One jaw of a tree shear has three steel tines, and this part joins them and lets them swing on a fixed axle. Distances are from the middle of the part.

- Axle: 45 mm, running right through.
- Two bronze bushes, 45 x 55 x 50 mm, one at each end.
- Frame plates: inner faces at ±176 mm, each with a 1.5 mm thrust washer in front.
- Tines: 19 mm thick, with 76.5 mm holes, one central and two with their outer faces at ±160 mm. They are welded on.
- Bending: 16 kN m beside the middle tine at each full-pressure stall, and the equal of 22 kN m when the front tine alone takes the stem.
- Daily greasing, in mud and sawdust, with as few grease points as possible.
- 150 a year.

The tines' holes set the outside at 76.2 mm, so strength has to come from the bore and the steel. Opened to the bushes' 55 mm all the way, the tube would see 22 kN m / 31,600 mm3 = 697 MPa, above the 650 MPa that tempered 42CrMo4 stands. The bore therefore stays at 50.8 mm between the seats, which gives about 631 MPa. That margin is thin, and the weld at the middle tine will need inspection.

The 16 kN m of every stall is the harder case. It puts 16 kN m / 34,860 mm3 = 459 MPa across the toe of that weld, and a fillet weld good for 80 MPa over two million cycles then lasts about 2,000,000 x (80 / 459)^3 = 10,600 stalls. As drawn, the weld must therefore be crack-tested every 1,000 stalls, and the jaw scrapped at the first crack or at 10,000 stalls. In both counts, a stall on the front tine alone stands for (22 / 16)^3 = 2.6 stalls. Ten times that life would take a tube of 95.25 mm outside, at 205 MPa, and tines with holes and roots enlarged to suit. The jaw's links, which pass over the tube, must then be hollowed 5 mm deeper: with the jaws fully shut, their lower edges come within 46 mm of the axle's centre line, and that tube's radius is 47.6 mm.

The tube is turned from tempered hollow bar and preheated for welding. Its two 55 mm seats, each 50 mm deep, are bored in line only once the jaw is welded, since welding would pull them out of line.

At 348.4 mm long, the tube leaves 0.3 mm to each thrust washer. The space between the bore and the axle holds grease for both bushes. One M8 x 1 nipple hole, 72 mm from the middle and between two tines, feeds it.

The model, in CadQuery:

```python
"""Pivot tube."""

import cadquery as cq

BAR_70 = 69.85
BAR_76 = 76.2
M8_FINE = (8, 1, 7)
FRAME_IN = 176
THRUST = 1.5  # washers of 1, 1.5 or 2 are chosen to set the jaws' end play
TUBE_END = FRAME_IN - THRUST - 0.3
BUSH_SEAT = 55
PIVOT_BORE = 50.8
TUBE_BUSH_L = 50
TUBE_NIPPLE = (72, 140)  # distance from the middle plane, angle


def greased(sleeve, z, angle=90):
    """A turned sleeve with a tapped hole for its grease nipple."""
    nipple = (
        cq.Workplane("YZ", origin=(0, 0, z))
        .circle(M8_FINE[0] / 2)
        .extrude(BAR_70)
        .rotate((0, 0, 0), (0, 0, 1), angle)
    )
    return sleeve.cut(nipple)


PIVOT_TUBE = (
    cq.Workplane("XY")
    .circle(BAR_76 / 2)
    .extrude(TUBE_END, both=True)
    .faces("<Z or >Z")
    .edges()
    .chamfer(1)
    .faces(">Z")
    .workplane()
    .cboreHole(PIVOT_BORE, BUSH_SEAT, TUBE_BUSH_L)
    .faces("<Z")
    .workplane()
    .hole(BUSH_SEAT, TUBE_BUSH_L)
    .faces("<Z or >Z")
    .edges(cq.selectors.RadiusNthSelector(0))
    .chamfer(0.5)
)

result = greased(PIVOT_TUBE, *TUBE_NIPPLE)
```
